At the rear of an RF generator, this flange holds a square steel sleeve (45 mm outside, 2 mm wall, 103 mm long) around the output jack, and keeps a safety switch closed only while it is fitted. Seen from outside, and measured from the jack's axis and the panel's outer face, the sleeve ends 105 mm out, two M4 nuts sit in the panel 29 mm left and right, and the switch plunger lies 41 mm right and 3 mm up behind a slot 6 mm wide and 6.5 mm high; its tip must be held 10 mm deep and rises 3 mm when free. The flange passes over a plug nut of 32 mm across flats and clears the jack's 32 mm square base and two 5.6 mm screw heads, 9 mm above and below the plunger; 500 a year, indoors.

Flange and switch key are one piece of 2 mm DC01 steel, laser-cut and bent once, so the key can't be left off when the flange goes on. The 2 mm also brings the 103 mm sleeve out to 105 mm.

The key is a 4 mm wide strip that runs out between the switch's screw heads and turns down 10 mm to the plunger. In the slot it has 1.25 mm above and below. Its 2 mm inside bend radius starts at the slot's edge, so the flange still lies flat.

The 38 mm square window passes the plug nut at any angle, since that measures 32 / cos 30° = 37 mm over corners. It also leaves 3 mm round the jack's base. The flange is 47 mm high, 1 mm beyond the sleeve on each side, which gives the weld a seat. Its 68 mm width supports the full M4 screw heads. Zinc plating follows welding, so that the seam is covered too.

The part in build123d (millimetres):

```python
"""Output cover. The flange of the output sleeve. Its bent key reaches through a slot in the panel to the sunken interlock plunger.

The origin lies on the jack's axis at the panel's outer face. Seen from outside, X points left, Y down and Z towards the viewer.
"""

from build123d import *

CLEAR = {3: 3.4, 4: 4.5, 5: 5.5}
JACK = (-39, 15)
SWITCH = (-80, 18)
SWITCH_POST = 10
GUARD = (68, 47)
GUARD_T = 2
GUARD_PITCH = 58
GUARD_KEY = 4
CUT = Mode.SUBTRACT


def grid(dx, dy, about=(0, 0)):
    """The corners of a rectangle, or the ends of a line."""
    return sorted({(about[0] + i * dx / 2, about[1] + k * dy / 2) for i in (-1, 1) for k in (-1, 1)})


def holes(places, d, depth=4):
    with Locations(*places):
        Hole(d / 2, depth)


def window(size, radius, *places, depth=4):
    with BuildSketch(*places) as opening:
        RectangleRounded(*size, radius)
    extrude(opening.sketch, depth, both=True, mode=CUT)


def folded(plane, points, t, width):
    """A strip of sheet along its middle line, bent to an inside radius of one thickness."""
    with BuildSketch(plane) as section:
        with BuildLine():
            FilletPolyline(*points, radius=1.5 * t)
        trace(line_width=t)
    extrude(section.sketch, width / 2, both=True)


def across(y0, y1):
    return Plane.XZ.offset(-(y0 + y1) / 2)


x, y, t = SWITCH[0] - JACK[0], JACK[1] - SWITCH[1], GUARD_T / 2
with BuildPart() as cover:
    with BuildSketch():
        RectangleRounded(*GUARD, 3)
    extrude(amount=GUARD_T)
    folded(across(y, y), [(-GUARD[0] / 2, t), (x, t), (x, -SWITCH_POST)], GUARD_T, GUARD_KEY)
    window((38, 38), 1, Pos())  # passes the corners of the plug's nut
    holes(grid(GUARD_PITCH, 0), CLEAR[4])

result = cover.part
```
